This tube carries a pyrometer's optics. Positions are from its rear face, which sits on a cover with M3 holes at 25.5 radius, 60°, 180° and 300° from the detector side.

Inside, a 31.95 slide travels 6 mm beside a fixed holder of equal diameter. A focus ring has a 31.95 pilot and, behind it, a 38 × 2.5 collar; a wave washer, 1.5 high, presses it forward.

Opposite the detector an M3 set screw enters at 28.5 and a key screw at 70.5 (M3 × 4, 4.5 head, 1.5 dog entering the bore by 1.3). The detector, 10 across, seats 21 from the axis at 47.7, on M2 screws 17 apart lengthwise, and shifts 0.4. A 38 wide board takes M2.5 screws at 31.5 and 63.5. A cable clip takes M2.5 at 26.5, 90° round. The casing's 68 bore narrows to 44.4 between 68.5 and 72.5 and ends at 77.5.

Slide, holder and focus ring share one axis, so one 32 mm bore, finished in a single chucking, guides all three. The tube is turned from 6061, milled, and anodised black against stray light, with the fits masked.

At the rear a 38.4 recess, 4 deep, takes the 2.5 collar and the 1.5 washer. Its floor is the shoulder that the collar runs on. A 58 flange carries the three screws.

The outside is 44, so the last 4 mm enter the casing's 44.4 bore with 0.2 a side to spare. A flat at 21 from the axis, running from the rear to 67.5, seats the detector and the board's spacers. The detector's hole is 11 across, which leaves room for its 0.4 shift.

A spot face 20.2 from the axis seats the key screw's head. Its thread then ends just outside the bore, and only the dog enters.

The part in CadQuery (millimetres):

```python
"""Optical tube. The rear recess holds the focus ring's collar and its wave washer.

Z runs forward from the tube's rear face, X toward the detector. The constants in _Z count from a plane
10.5 in front of that face, so TUBE_Z is taken off them.
"""

import cadquery as cq

EDGE = 0.5  # broken edge
SLIP = 0.1  # a side, round the detector beyond its shift
LOOSE = 0.4  # room round what is centred elsewhere
TUBE_Z = -10.5
TUBE_D, TUBE_BORE, TUBE_L, FLAT_X, FLAT_END_Z, FLANGE_D, FLANGE_T = 44, 32, 76.5, 21, 57, 58, 3.5
TUBE_SCREWS = (60, 180, 300)
TUBE_SCREW_R = 25.5
KEY_Z = 60
KEY_SEAT = 20.2
KEY_SPOT = 5
THRUST_D = 38
THRUST_T = 2.5
WAVE_GAP = 1.5
SET_D = 3
SET_Z = 18
RETICLE_Z = 18.5
PINHOLE_X = 19
SPLITTER_Z = RETICLE_Z + PINHOLE_X
DETECTOR_Z = SPLITTER_Z - 0.3  # the beam splitter's glass shifts the visible image by as much
DETECTOR_D = 10
DETECTOR_SPAN, ALIGN = 17, 0.4  # two M2 screws, and how far the socket shifts under them
BOARD_SCREW_Z = (21, 53)
CLIP_ANGLE, CLIP_Z = 90, 16  # a driver reaches the clip past the board and the cover


def side(x, z):
    """A workplane across X, facing out toward the detector's side, with Y and Z as its axes."""
    return cq.Workplane("YZ", origin=(x, 0, z))


recess, shoulder, detector = THRUST_D + LOOSE, WAVE_GAP + THRUST_T, DETECTOR_Z - TUBE_Z

# Half section of the tube: corners are (diameter, z)
corners = [(recess, 0), (FLANGE_D, 0), (FLANGE_D, FLANGE_T), (TUBE_D, FLANGE_T), (TUBE_D, TUBE_L),
           (TUBE_BORE, TUBE_L), (TUBE_BORE, shoulder), (recess, shoulder)]
tube = (
    cq.Workplane("XZ")
    .polyline([(d / 2, z) for d, z in corners])
    .close()
    .revolve(360, (0, 0, 0), (0, 1, 0))
)

# Both ends of the bore, then the outer edges of the tube and the flange
tube = tube.edges(cq.selectors.RadiusNthSelector(0)).chamfer(EDGE)
tube = tube.faces(">Z").edges(cq.selectors.RadiusNthSelector(-1)).chamfer(EDGE)
tube = tube.faces("<Z").edges(cq.selectors.RadiusNthSelector(-1)).chamfer(0.3)

screws = (
    cq.Workplane("XY")
    .polarArray(TUBE_SCREW_R, TUBE_SCREWS[0], 360, len(TUBE_SCREWS))
    .circle(3.4 / 2)
    .extrude(FLANGE_T)
)
flat = side(FLAT_X, 0).rect(FLANGE_D, 2 * (FLAT_END_Z - TUBE_Z)).extrude(TUBE_D)

socket = side(0, detector).circle(DETECTOR_D / 2 + ALIGN + SLIP).extrude(TUBE_D)
socket_screws = (
    side(0, detector)
    .pushPoints([(0, -DETECTOR_SPAN / 2), (0, DETECTOR_SPAN / 2)])
    .circle(2 / 2)
    .extrude(TUBE_D)
)
board_screws = (
    side(0, 0)
    .pushPoints([(0, z - TUBE_Z) for z in BOARD_SCREW_Z])
    .circle(2.5 / 2)
    .extrude(TUBE_D)
)

# The set screw and the key go in from the side opposite the detector
set_screws = (
    side(0, 0)
    .pushPoints([(0, z - TUBE_Z) for z in (SET_Z, KEY_Z)])
    .circle(SET_D / 2)
    .extrude(-TUBE_D)
)
key_spot = side(-KEY_SEAT, KEY_Z - TUBE_Z).circle(KEY_SPOT / 2).extrude(-TUBE_D)

# M2.5 for the lead's clip, deburred in the bore
clip_screw = (
    side(0, CLIP_Z - TUBE_Z)
    .circle(2.5 / 2)
    .extrude(TUBE_D)
    .rotate((0, 0, 0), (0, 0, 1), CLIP_ANGLE)
)

result = (
    tube.cut(screws)
    .cut(flat)
    .cut(socket)
    .cut(socket_screws)
    .cut(board_screws)
    .cut(set_screws)
    .cut(key_spot)
    .cut(clip_screw)
)
```
